The lower arm of a painting robot is a hollow beam with a cable harness inside. A mechanic reaches the harness ties through a window in its side, which this piece shuts.

- Window: 52 × 104 mm, corner radius 10.
- Round it stands a milled frame of 81 × 131 mm with the same centre.
- M4 threads in the frame at (±33, 56), (±33, 0) and (±33, −56) mm from that centre.
- A rubber gasket on the frame must be squeezed evenly, from 1 to 0.8 mm.
- Hoses sweep over the outside, so nothing may stand out from its surface.
- Paint mist and solvent wiping outside; air at up to 0.06 MPa inside.
- Needed: 300 a year.

A flat window needs only a flat plate. It is laser-cut from 5052 aluminium, which resists corrosion, then drilled, countersunk and painted.

At 80 × 130 mm with 6 mm corners, it stays just inside the frame's edge, so no lip catches a hose. Countersunk M4 screws lie flush for the same reason. Their 9 mm sinks go 2.2 mm deep.

The thickness comes from the gasket. The screws are 56 mm apart along the sides and 66 mm across the ends, and between them the rubber pushes the plate up. Bending falls with the cube of thickness: a 3 mm plate would lift eight times as far as this 6 mm one, and only 0.2 mm of squeeze is there to lose. The air pressure adds about 0.06 × 52 × 104 = 320 N over six screws.

The part in FreeCAD (millimetres):

```python
"""Access cover."""

import FreeCAD as App
import Part
from FreeCAD import Vector

CLEARANCE = {2.5: 2.9, 3: 3.4, 4: 4.5, 5: 5.5, 6: 6.6, 8: 9}  # ISO 273 medium
FLUSH_HEAD = 2.24


def both_sides(*points):
    return tuple((side * x, y) for x, y in points for side in ((1, -1) if x else (1,)))


def panel(width, height, thickness, radius):
    plate = Part.makeBox(width, height, thickness, Vector(-width / 2, -height / 2, 0))
    corners = [e for e in plate.Edges if e.BoundBox.ZLength > thickness / 2]
    return plate.makeFillet(radius, corners)


def screw_hole(size, depth):
    """A countersunk clearance hole, drilled down from the origin."""
    d = CLEARANCE[size]
    sink = round(FLUSH_HEAD * size, 2)
    line = [(0, -depth - 1), (d, -depth - 1), (d, (d - sink) / 2), (sink, 0), (0, 0), (0, -depth - 1)]
    profile = Part.Face(Part.makePolygon([Vector(w / 2, 0, z) for w, z in line]))
    return profile.revolve(Vector(0, 0, 0), Vector(0, 0, 1), 360)


ACCESS_THICK = 6
ACCESS_SCREWS = both_sides((33, 56), (33, 0), (33, -56))

cover = panel(80, 130, ACCESS_THICK, 6)
hole = screw_hole(4, ACCESS_THICK)
cover = cover.cut([hole.translated(Vector(x, y, ACCESS_THICK)) for x, y in ACCESS_SCREWS])

result = cover
Part.show(result)
```
